Two metal contacts stand on the plastic roof of a duelling robot: a springy pin, and a post whose ring surrounds the pin. The post's screw is 22 mm behind the one that holds the pin's foot. When the pin is struck it touches the ring and the robot stops. We need the mount that keeps the two in line and insulated from each other. An M3 screw comes up through the roof for each contact and ends 10.7 to 12.2 mm above it, depending on how thick the roof turned out. Above the mount, the pin's solder tag, foot, washer and nut take 5.8 mm. The tags are 6 mm across. Both clamped joints carry a small signal current and must stay tight for years, though plastic creeps. Fingers may push the post with 5 N, 37.5 mm above its seat. Make ten a year, for indoor use.

The clamped joints must not rest on plastic, yet something has to insulate the contacts. I therefore make the body in PA12 and give it a 4 mm hole at each screw for a brass M3 insert, 4 mm long.

The body is only 3.5 mm thick, so each insert stands 0.5 mm proud once its lower end is flush with the roof. Tag and contact are then tightened against brass, and the nylon can creep without loosening them.

The height fits the screws: 4 mm of insert and 5.8 mm of clamp make 9.8 mm, inside the shortest 10.7 mm. One bar with rounded ends, 34 x 12 mm, holds the holes 22 mm apart and can't twist on two screws. Its 12 mm width leaves 4 mm of nylon beside each insert. The holes have a small lead-in for melting the inserts in, and the top edge is chamfered. At ten a year it is printed from powder. That can miss the thickness by 0.3 mm, which is why the body isn't 3.8 mm thick: it could then come out at 4.1 mm and leave the inserts 0.1 mm below its top, and the tags on nylon. Drawn at 3.5 mm, it comes out at 3.8 mm at most, and the inserts still stand 0.2 mm proud.

The part in CadQuery (millimetres):

```python
"""Switch base. Keeps pin and ring in line; z = 0 is the roof"""

import cadquery as cq

INSERT_D = 4
PIN_SCREW_Y = -8
RING_POST_Y = 14
BASE_W = 12
BASE_T = 3.5  # printed 0.3 too thick, it still lies below the tops of its inserts, which are 4 long
SWITCH_YS = (PIN_SCREW_Y, RING_POST_Y)

base = (
    cq.Workplane("XY")
    .center(0, sum(SWITCH_YS) / 2)
    .slot2D(SWITCH_YS[1] - SWITCH_YS[0] + BASE_W, BASE_W, 90)
    .extrude(BASE_T)
    .faces(">Z")
    .edges()
    .chamfer(0.5)
    .faces(">Z")
    .workplane(origin=(0, 0, BASE_T))
    .pushPoints([(0, y) for y in SWITCH_YS])
    .cskHole(INSERT_D, INSERT_D + 2 * 0.3, 90)
)

result = base
```
